- Needed: 100,000 a year, one under each levelling foot of a machine. It grips painted concrete without scratching it.
- Datum: the floor and the foot's axis.
- The foot's rigid base has a round recess, 47.6 across, with its roof 2.5 mm up. The base's edge is 1 mm up and must stay clear of the floor.
- The roof is broken by cells at least 4.5 mm deep, with 1.5 mm corner radii and 1.5 mm ribs between them:
  - 6 between diameters 19 and 29.5, ribs centred at 0°, 60° and so on
  - 12 between diameters 32.5 and 43, ribs centred at 15°, 45° and so on
- In the middle, a hexagon pocket 13.3 across flats holds a bolt head, its flat face 11.7 across and 4.8 mm up. It must not press on the unloaded pad.
- Toughened cyanoacrylate holds the pad to what the cells and pocket leave of the roof: a ledge 2 mm wide round the rim, the ribs, and the hub round the pocket.
- Load: 294 N steady, 750 N briefly, 100 N sideways, up to 5.5 N m when the foot is turned.
- Cutting oil, mopping, 5 to 40 °C.

Cutting oil decides the rubber: NBR. It is compression moulded, with the tread in one half of the mould and the back in the other.

The disc is 47 mm across, 0.3 mm clear all round, and 2.5 thick, so 1 mm stands below the base's edge. Left flat, its back would sag into cells 5.25 mm wide. A plug 2.5 mm high fills the mouth of each cell and doubles the thickness there. The 18 plugs also stop against the ribs if the pad starts to slip when the foot is turned or pushed. Each has 0.15 mm of room all round and a rounded top edge, so it finds its cell.

A boss 11.7 mm across backs the middle and ends 4.5 mm up, 0.3 short of the bolt head.

Two crossed sets of V grooves, 1.5 mm apart and 0.5 deep, leave small blunt pyramids for grip. Their 45-degree flanks release easily from the mould.

The part in build123d (millimetres):

```python
"""Sole pad."""

from math import ceil
from build123d import *

HEX_FACE_D = 11.7
HEAD_H = 5.3
SLEEVE_L = 9
WASHER_T = 2
WASHER_SUNK = 0.5
PAD_D = 47
PAD_T = 2.5
PAD_PROUD = 1
PAD_PLAY = 0.3  # a side, for the tolerance of moulded rubber
PLUG_H = 2.5
GLUE_GAP = 0.15  # round each plug
TREAD_PITCH = 1.5
TREAD_DEPTH = 0.5
GROOVE_W = 1
BASE_H = 20.6
CORNER_R = 0.5
HUB_D = 19
LAND = 2  # the sole's rim is glued to this ledge
RING_D = 31  # ring rib between hub and skirt
RIBS = 6  # inside the ring rib, and twice as many outside it
RIB_T = 1.5
CELL_R = 1.5  # corners of the cells between the ribs
SEAT_Z = BASE_H - WASHER_SUNK - WASHER_T
ROOF_Z = SEAT_Z - SLEEVE_L
HEAD_Z = PAD_PROUD + ROOF_Z
ON_FLOOR = (Align.CENTER, Align.CENTER, Align.MIN)


def cells(gap=0):
    """The two rings of cells between the base's ribs, less a gap all round"""
    with BuildSketch() as plan:
        for inner_d, outer_d, ribs in ((HUB_D, RING_D - RIB_T, RIBS), (RING_D + RIB_T, PAD_D - 2 * LAND, 2 * RIBS)):
            with BuildSketch():
                Circle(outer_d / 2 - gap)
                Circle(inner_d / 2 + gap, mode=Mode.SUBTRACT)
                with PolarLocations(outer_d / 2, ribs, start_angle=90 + 180 / ribs):  # staggered against sink marks
                    Rectangle(outer_d, RIB_T + 2 * gap, mode=Mode.SUBTRACT)
        fillet(plan.vertices(), CELL_R)
    return plan.sketch


with BuildPart() as pad:
    Cylinder(PAD_D / 2, PAD_T, align=ON_FLOOR)
    # A plug in each cell stiffens the sole between the ribs and takes torque and side load off the glue
    with BuildSketch(Plane.XY.offset(PAD_T)):
        add(cells(GLUE_GAP))
    extrude(amount=PLUG_H)
    fillet(pad.edges().group_by(Axis.Z)[-1], CORNER_R)
    # A boss stiffens the middle, and stops on the bolt head when pushed in
    Cylinder(HEX_FACE_D / 2, HEAD_Z - HEAD_H - PAD_PLAY, align=ON_FLOOR)
    # Two crossed sets of V grooves leave a tread of small pyramids
    for angle in (0, 90):
        with BuildSketch(Plane.XZ.rotated((0, 0, angle))):
            with GridLocations(TREAD_PITCH, 0, ceil(PAD_D / TREAD_PITCH), 1):
                Polygon((-GROOVE_W / 2, 0), (GROOVE_W / 2, 0), (0, TREAD_DEPTH), align=None)
        extrude(amount=PAD_D, both=True, mode=Mode.SUBTRACT)

result = pad.part
```
